Six flat segments lock a steriliser's lid by sliding 12 mm outward. One flat ring must drive all six together.

Radii are from the lid's axis, and angles run anticlockwise from its right, seen from above. Each segment carries an upright 6 mm pin. Unlocked, the pins stand at 196 mm, at 30°, 90° and so on every 60°, and they move straight outward. They rise 4.1 mm above the surface that the ring slides on. The ring turns round a hub of 188 mm radius, inside a recess of 215.5 mm radius whose roof is 4.3 mm above that surface.

A lever is fixed on top, with a foot 34 mm wide at 192 to 195 mm, centred at 100° when unlocked. It turns the ring 12° anticlockwise to lock, with 16 N m at first and 15 N m at the end. Both end positions must be definite. Steam does not push the segments back. It is greaseless, warm and dry there. Build 300 yearly.

Slanted slots turn one rotation into six equal strokes, so the ring is a flat 304 plate with six slots, laser-cut in one pass. At 4 mm it has 0.3 mm of play under the roof, and the pins reach through its full thickness.

It runs from 188.3 to 215 mm in radius, which leaves 0.3 mm at the hub and 0.5 mm in the recess.

Each slot is straight. It starts at the pin's unlocked place, at 196 mm, and ends at 208 mm, 12° clockwise. When the ring turns 12° the other way, the pin has moved 12 mm straight outward. The slots end exactly there, so they also stop the motion both ways. They are 6.2 mm wide for the 6 mm pins, and at least 3.9 mm of metal remains beside them.

The slot's slope against the pin's circle grows from about 10° to 22°. At the outer end 15 N m gives 15,000 / (208 × 6) = 12 N on each pin, or about 30 N outward before friction.

The nearest slot runs away from the lever's foot, which stands on solid plate.

CAD program (OpenSCAD, mm):

```openscad
// Cam ring.

$fn = 360;

HUB_R = 188;
SEGMENTS = 6;
THROW = 12;
CAM_R = 215;
CAM_T = 4;
CAM_TURN = 12;
PIN_R = 196;
PIN_D = 6;

function polar(r, angle) = [r * cos(angle), r * sin(angle)];

SEGMENT_AT = [for (k = [0 : SEGMENTS - 1]) 30 + 360 / SEGMENTS * k];

module cam_slot(angle) {
    hull() {
        translate(polar(PIN_R, angle)) circle(d = PIN_D + 0.2);
        translate(polar(PIN_R + THROW, angle - CAM_TURN)) circle(d = PIN_D + 0.2);
    }
}

linear_extrude(CAM_T)
    difference() {
        circle(CAM_R);
        circle(HUB_R + 0.3);
        for (angle = SEGMENT_AT)
            cam_slot(angle);
    }
```
